Where a servo motor's power lead enters the body, an outlet has to anchor a cable gland and press a rubber seal against the wall. Datum: the motor's flat side.

- Wall: slot 13.6 x 4.6 mm, with two M2.5 threads, 5.8 deep, 22 mm apart on the slot's long axis.
- Seal: nitrile flange, 16.4 x 7.2 and 3 mm thick when free, lying on the wall round the slot. It wants 15 to 30% of squeeze and room to bulge.
- Six loose cores pass through the seal's 11.6 x 2.6 opening.
- Gland: M12 x 1.5, stud 5.5 long, 15 mm hexagon, standing 14 mm out of its seat.
- Gland and outlet together may stand out 35 mm.
- Water jets, dust, 80 °C wall, pulls on the cable.
- 20,000 a year.

The part is a threaded boss on a two-eared foot. I mould it in glass-filled PBT, with a core that unscrews to form the M12 thread, so there is no tapping.

In the foot is a seat 2.3 mm deep. It squeezes the 3 mm flange by 23%, and at 16.9 x 8.7 mm it leaves the rubber room to bulge. The foot then stops on the wall, so the screws cannot crush the seal.

An 11.6 x 2.6 mm way continues the seal's opening for the cores. Above it the thread runs 7 mm deep, one pitch more than the stud, so the gland seats on its hexagon before it bottoms. Between the two seats 1.7 mm of floor remains.

The boss is 16.4 mm across, with about 2.1 mm of wall outside the thread at its mouth. The ears are 4 mm thick. The outlet is 11 mm high, 25 mm with the gland.

The part in OpenSCAD (millimetres):

```openscad
// Power outlet.

$fn = 96;
eps = 0.01;

EAR_R = 3.5;
POWER_PITCH = 22;
POWER_BOSS_D = 16.4;
POWER_L = 11;
POWER_EAR_T = 4;
LEAD_WAY = [11.6, 2.6];
POWER_SEAT = 2.3;
POWER_ROOM = [16.9, 8.7];  // the seat leaves the flange room to bulge
GLAND_THREAD = 12;
GLAND_PITCH = 1.5;
GLAND_THREAD_L = 5.5;
SCREW_HOLE_D = 2.9;
DRAFT = 1;
SEAT_DRAFT = 2;
FOOT_FILLET = 0.45;

GLAND_SEAT_Z = POWER_L - GLAND_THREAD_L - GLAND_PITCH;

function arc(c, r, a0, a1, n = 16) =
    [for (i = [0 : n]) let (a = a0 + (a1 - a0) * i / n) c + r * [cos(a), sin(a)]];

module drafted_disc(r, h, taper) {
    cylinder(r1 = r, r2 = r - h * tan(taper), h = h);
}

// A round middle and two ears, joined by tangents.
module outlet_foot(boss_d, pitch, ear_t) {
    hull() {
        drafted_disc(boss_d / 2, ear_t, DRAFT);
        for (x = [-pitch / 2, pitch / 2])
            translate([x, 0, 0]) drafted_disc(EAR_R, ear_t, DRAFT);
    }
}

// The drafted boss, rounded at the nose and flared into the foot.
module outlet_boss(boss_d, length, ear_t, nose) {
    foot_z = ear_t + FOOT_FILLET;
    foot_x = boss_d / 2 - FOOT_FILLET * tan(DRAFT) + FOOT_FILLET / cos(DRAFT);
    nose_z = length - nose;
    nose_x = boss_d / 2 - (nose_z - ear_t) * tan(DRAFT) - nose / cos(DRAFT);

    rotate_extrude()
        polygon(concat(
            [[0, ear_t - eps], [foot_x, ear_t - eps]],
            arc([foot_x, foot_z], FOOT_FILLET, 270, 180 + DRAFT),
            arc([nose_x, nose_z], nose, DRAFT, 90),
            [[0, length]]
        ));
}

module outlet_body(boss_d, pitch, length, ear_t, nose) {
    difference() {
        union() {
            outlet_foot(boss_d + 1.2, pitch, ear_t);
            outlet_boss(boss_d, length, ear_t, nose);
        }
        for (x = [-pitch / 2, pitch / 2])
            translate([x, 0, -eps]) cylinder(d = SCREW_HOLE_D, h = length);
    }
}

// A slot cutter from just below the base up to height h.
module oblong(size, h, taper = 0) {
    x = (size[0] - size[1]) / 2;
    hull()
        for (s = [-1, 1])
            translate([s * x, 0, -eps])
                drafted_disc(size[1] / 2 + eps * tan(taper), h + eps, taper);
}

difference() {
    outlet_body(POWER_BOSS_D, POWER_PITCH, POWER_L, POWER_EAR_T, 0.5);
    oblong(POWER_ROOM, POWER_SEAT, SEAT_DRAFT);
    oblong(LEAD_WAY, GLAND_SEAT_Z + eps);
    translate([0, 0, GLAND_SEAT_Z]) cylinder(d = GLAND_THREAD, h = POWER_L);
}
```
